In a robot's tank cage, eight air bottles lie in two tiers with their necks inward. On each side an upright holds the two plates that grip the necks. It joins a lower and an upper rail, both 10 mm square, at cross holes of 3.4 mm; take the lower hole as zero, and the upper one is 261 mm above it. The neck plates sit on the same face as the rails, centred at 65 and 185 mm, each with two 3.4 mm holes 22 mm apart, one over the other. The bottles rest on other parts, so only jolts and hose pull arrive here: about 20 N per plate, square to its face. Bottle caps leave 90 mm of width, and hoses 20 mm of depth. Two a year are needed.

Everything bolts to one face in one direction, so a plain square tube with a single row of cross holes does the job. I use 10 × 10 × 1 mm 6063, sawn to 271 mm, which leaves 5 mm beyond the end holes.

The six 3.4 mm holes lie at 0, 54, 76, 174, 196 and 261 mm, and go through both walls. They are drilled in a jig, so that both plates line up with the necks.

With 20 N on each plate, the largest moment is at the upper one: 19.2 N × 76 mm = 1.46 N m. At a bolt hole the section modulus drops to 71 mm³, which gives 21 MPa. The tube takes half of the depth that the hoses leave.

The model, in build123d:

```python
"""Centre post. Heights are counted from the floor: the lower end hole, zero in the brief, lies at z = 565."""

from functools import cache
from build123d import *

def both(*sizes):
    return [side * size for size in sizes for side in (-1, 1)]


SLIM = (10, 10, 1)
M3 = 3.4
SLEEVES = {4: 7, 5: 8}  # outside diameters of the crush sleeves round the M4 and M5 bolts through tubes
EDGE_BREAK = 0.3  # filed by hand on the square ends of the tube, inside and out
CAGE_LOW = 575
CAGE_TOP = 816
BOTTLE_TIERS = (630, 750)
NECK_BOLTS = both(11)
UP = (0, 0, 1)
DOWN = (0, 0, -1)
LEFT = (-1, 0, 0)
RIGHT = (1, 0, 0)
BACK = (0, 1, 0)
ORIGIN = (0, 0, 0)


def facing(point, way, across=None):
    return Location(Plane(point, x_dir=across, z_dir=way))


def boss(d, length, way, *points, mode=Mode.ADD):
    with Locations(*[facing(point, way) for point in points]):
        Cylinder(d / 2, length, align=(Align.CENTER, Align.CENTER, Align.MIN), mode=mode)


def drill(d, depth, way, *points):
    boss(d, depth, way, *points, mode=Mode.SUBTRACT)


def tube(size, axis, start, end, *rows, mitred=False, sleeved=()):
    """A square tube along an axis, with rows of holes through it: their direction, diameter and places.
    A sleeved row, given by its thread and places, stands upright and is opened in the top wall for crush sleeves."""
    width, height, wall = size
    along = {"x": Vector(RIGHT), "y": Vector(BACK), "z": Vector(UP)}
    spare = width / 2 * mitred
    with BuildPart() as piece:
        with BuildSketch(Plane(along[axis] * (start - spare), x_dir=BACK if axis == "x" else LEFT, z_dir=along[axis])):
            Rectangle(width, height)
            Rectangle(width - 2 * wall, height - 2 * wall, mode=Mode.SUBTRACT)
        extrude(amount=end - start + 2 * spare)
        if mitred:
            split(bisect_by=Plane((start, 0, 0), z_dir=(1, 1, 0)))
            split(bisect_by=Plane((end, 0, 0), z_dir=(-1, 1, 0)))
        else:
            rims = piece.edges().group_by(Axis(ORIGIN, along[axis]))
            chamfer(rims[0] + rims[-1], EDGE_BREAK)
        for way, d, places in rows:
            drill(d, 40, along[way], *[along[axis] * place - along[way] * 20 for place in places])
        for thread, places in sleeved:
            for d, way in ((thread + 0.5, DOWN), (SLEEVES[thread] + 0.1, UP)):
                drill(d, height, way, *[along[axis] * place for place in places])
    return piece.part


CAGE_FLOOR, CAGE_ROOF = CAGE_LOW - 10, CAGE_TOP + 10  # the rails that run fore and aft


@cache
def make_centre_post():
    return tube(SLIM, "z", CAGE_FLOOR - 5, CAGE_ROOF + 5, ("x", M3, [CAGE_FLOOR, CAGE_ROOF] + [z + step for z in BOTTLE_TIERS for step in NECK_BOLTS]))


result = make_centre_post()
```
